- Turns the worm shaft of a rotary table by hand and carries its crank grip.
- Datum: the outer face of the shaft's locknuts, against which the wheel is pulled.
- Shaft: 11.98 mm in diameter, ending 27 mm from the datum with an M6 thread in its end. The locknuts' M14 thread runs 0.5 mm past the datum. A 4 x 4 x 12 mm key is centred at 7.5 mm, its top 7.5 mm from the axis.
- A 22 mm washer under an M6 screw pulls the wheel on.
- A dial ring with a 28 mm bore sits on the wheel from the datum to 14.2 mm. Thin locknuts can let the wheel sit 1.2 mm further in.
- The grip is 15.5 mm thick. Its M6 screw stands 35 mm off the axis. Below its shoulder it has a 2 mm relief, then 10 mm of thread.
- Hand load: 55 N at the grip, either way.
- Upright, the machine's table comes within 42.4 mm of the axis with the worm thrown out, and 45 mm in mesh. Lying flat, it comes within 31.5 mm and 33 mm, so the wheel has to hang beyond its edge.
- Wet with coolant; 1,500 a year.

Upright, the wheel alone, at 82 mm diameter, would pass over the machine's table by 1.4 mm with the worm thrown out.

The grip has no such room. It reaches 35 + 15.5 / 2 = 42.75 mm from the axis, so over the machine's table it strikes by 0.35 mm with the worm thrown out, and in mesh it passes by 2.25 mm, which crushes fingers. Upright as well as flat, the machine's table must therefore end behind the wheel's rim, at most 15 mm out from the datum, and the rotary table's instructions must say so.

It is gravity die cast in A356, since 1,500 a year can carry a metal mould. The ring-shaped dish in its face is left as cast, with 10° sides so that it leaves the mould. Hub, rim and bore are turned, and the wheel is polished.

- **Hub:** 27.96 mm in diameter for the dial and 15.7 mm long, so thin locknuts cannot press the wheel's back against the dial.
- **Back of the bore:** opened to 15 mm for 2 mm, to clear the M14 thread.
- **Washer seat:** at 28.5 mm, 1.5 mm beyond the shaft's end, so the screw pulls on the wheel and not on the shaft.
- **Keyway:** runs right through for the broach. The crank's 55 x 35 = 1,925 N mm presses its side with 1,925 / 6 / (8 x 1.5) = 27 MPa.
- **Rim:** 12 mm thick, so all 10 mm of the grip screw's thread holds in the soft aluminium.

The part in OpenSCAD (millimetres):

```openscad
// Handwheel.

$fn = 180;
eps = 0.01;

RUNNING = 0.04;
DRIVE_PLAY = 0.01;
HOUSING_X = 97;
SLEEVE_OUT = 10;
NOSE_L = 9;
THRUST_WASHER_T = 3;
NUT_T = 7;
NOSE_X = HOUSING_X + SLEEVE_OUT;
WASHER_X = NOSE_X + NOSE_L + DRIVE_PLAY;
NUT_X = WASHER_X + THRUST_WASHER_T;
HUB_X = NUT_X + 2 * NUT_T;
SEAT_D = 12;
KEY_W = 4;
KEY_IN_HUB = 1.8;
COLLAR_L = 13;
DIAL_L = 27;
DIAL_GAP = 0.2;
DIAL_X = NOSE_X + COLLAR_L + DIAL_GAP;
// the hub sits on the locknuts, which may be 1.2 thinner together
NUT_ROOM = 1.5;
HUB_RELIEF_D = 15;
HUB_RELIEF_L = 2;
HUB_D = 28;
HUB_L = DIAL_X + DIAL_L + NUT_ROOM - HUB_X;
HANDWHEEL_D = 82;
RIM_BACK = 18;
RIM_FRONT = 30;
RIM_EDGE = 1.2;
BACK_D = 40;
DISH_D = 56;
DISH_Z = 24;
DISH_DRAFT = 10;
DISH_FILLET = 2.5;
CENTRE_D = 27;
CENTRE_Z = 28.5;
CRANK_R = 35;
CRANK_HOLE_D = 6;

// Corners (r, z) of a half section; a corner (r, z, c) is broken by c.
function chamfered(points) = [
    for (k = [0 : len(points) - 1])
        let (n = len(points), p = points[k], corner = [p[0], p[1]])
        each len(p) < 3
            ? [corner]
            : [for (other = [points[(k + n - 1) % n], points[(k + 1) % n]])
                let (way = [other[0], other[1]] - corner)
                corner + way / norm(way) * p[2]]
];

HUB_R = (HUB_D - RUNNING) / 2;
HANDWHEEL_BACK = [
    [HUB_R, 0, 0.5],
    [HUB_R, HUB_L],
    [BACK_D / 2, HUB_L],
    [DISH_D / 2, RIM_BACK],
    [HANDWHEEL_D / 2, RIM_BACK, RIM_EDGE],
    [HANDWHEEL_D / 2, RIM_FRONT, RIM_EDGE]
];
HANDWHEEL = [[SEAT_D / 2, 0], each HANDWHEEL_BACK, [SEAT_D / 2, RIM_FRONT]];

// The ring-shaped hollow in the face, left as cast, up to that height over its floor.
module handwheel_dish(height) {
    // drawn taller, so that only the corners at the floor stay rounded
    tall = height + 2 * DISH_FILLET;
    lean = tall * tan(DISH_DRAFT);
    rotate_extrude()
        intersection() {
            offset(r = DISH_FILLET) offset(delta = -DISH_FILLET)
                polygon([
                    [CENTRE_D / 2, DISH_Z],
                    [DISH_D / 2 - 1, DISH_Z],
                    [DISH_D / 2 - 1 + lean, DISH_Z + tall],
                    [CENTRE_D / 2 - lean, DISH_Z + tall]
                ]);
            translate([0, DISH_Z - 1])
                square([HANDWHEEL_D / 2, height + 1]);
        }
}

difference() {
    rotate_extrude() polygon(chamfered(HANDWHEEL));
    handwheel_dish(RIM_FRONT - DISH_Z + eps);
    translate([0, 0, CENTRE_Z])
        cylinder(d = CENTRE_D, h = RIM_FRONT);
    translate([0, 0, -eps])
        cylinder(d = HUB_RELIEF_D, h = HUB_RELIEF_L + eps);
    translate([0, -KEY_W / 2, -eps])
        cube([SEAT_D / 2 + KEY_IN_HUB, KEY_W, RIM_FRONT + 2 * eps]);
    translate([CRANK_R, 0, -eps])
        cylinder(d = CRANK_HOLE_D, h = RIM_FRONT + 2 * eps);
}
```
